Design the seaward wall of a winch cabinet on a beach; 40 a year. It stands between two upright tubes whose facing sides are 437.6 mm apart, under a frame at z = 688, and meets a base rim that rises from z = 0 to 28. With x from the middle and z from the sand, two moving 4 mm ropes cross it anywhere from x = -35 to 131 and z = 35 to 72. Thin cables in grommets for 10 mm holes pass at (-133, 121) and (-76, 60), and a 22 mm stop button and a 16 mm push button sit at (-32, 662) and (28, 662). Two lugs that tie the tower to its track bear on the seaward face at x = ±201 to ±219, z = 30 to 130. It also keeps the tower square against about 400 N of side wind, in salt air.

A flat 304 sheet, 2 mm thick and laser cut, closes the wall and braces the tubes in one piece. It is 437.6 mm wide and runs from z = 4 to 688, so all four edges meet something to weld to. Welded in like this it needs no folds: its neighbours stiffen the edges.

The ropes get one window, 194 × 49 mm with 8 mm corners. That leaves 13 mm or more at the sides, 4 mm below and 8 mm above. Beside it and the lower grommet 233 mm of sheet remains, where the wind's shear is 400 / (233 × 2) = 0.9 MPa, so load doesn't set the thickness.

The buttons get holes of 22.5 and 16.2 mm, and the grommets 10 mm. All are cut in the same pass, which keeps them in place relative to the edges.

The part in CadQuery (millimetres):

```python
"""Back panel."""

import cadquery as cq

POST_D = 42.4
POST_X = 240
POST_R = POST_D / 2
BACK_T, BACK_Z0 = 2, 4
TOP_T = 2
TOP_Z = 690
STOP_AT, CALL_AT = (-32, 662), (28, 662)  # centres of the stop button and the push button
ROPE_WINDOW = (-48, 146, 31, 80)
STRINGER_T = 2.5
DECK_HALF = 129
TIE_WEB = (-110, -42)
TIE_PORT = (sum(TIE_WEB) / 2, 60)
LIGHT_T = 3.5
LIGHT_Z = 121.2
BUTTON_D = 16
GROMMETS = {"lights": (-DECK_HALF - STRINGER_T - LIGHT_T / 2, LIGHT_Z), "home": TIE_PORT}


def window(u0, u1, v0, v1):
    """A rectangular plate as thick as the panel, by its sides."""
    return (
        cq.Workplane("XZ")
        .moveTo((u0 + u1) / 2, (v0 + v1) / 2)
        .rect(abs(u1 - u0), abs(v1 - v0))
        .extrude(-BACK_T)
    )


def holes(points, d):
    """Cutters for round holes in the panel."""
    return cq.Workplane("XZ").pushPoints(points).circle(d / 2).extrude(-BACK_T)


panel = (
    window(POST_R - POST_X, POST_X - POST_R, BACK_Z0, TOP_Z - TOP_T)
    .cut(window(*ROPE_WINDOW).edges("|Y").fillet(8))
    .cut(holes([STOP_AT], 22.5))  # IEC 60947-5-1 cut-out
    .cut(holes([CALL_AT], BUTTON_D + 0.2))
    .cut(holes(list(GROMMETS.values()), 10))
)

result = panel
```
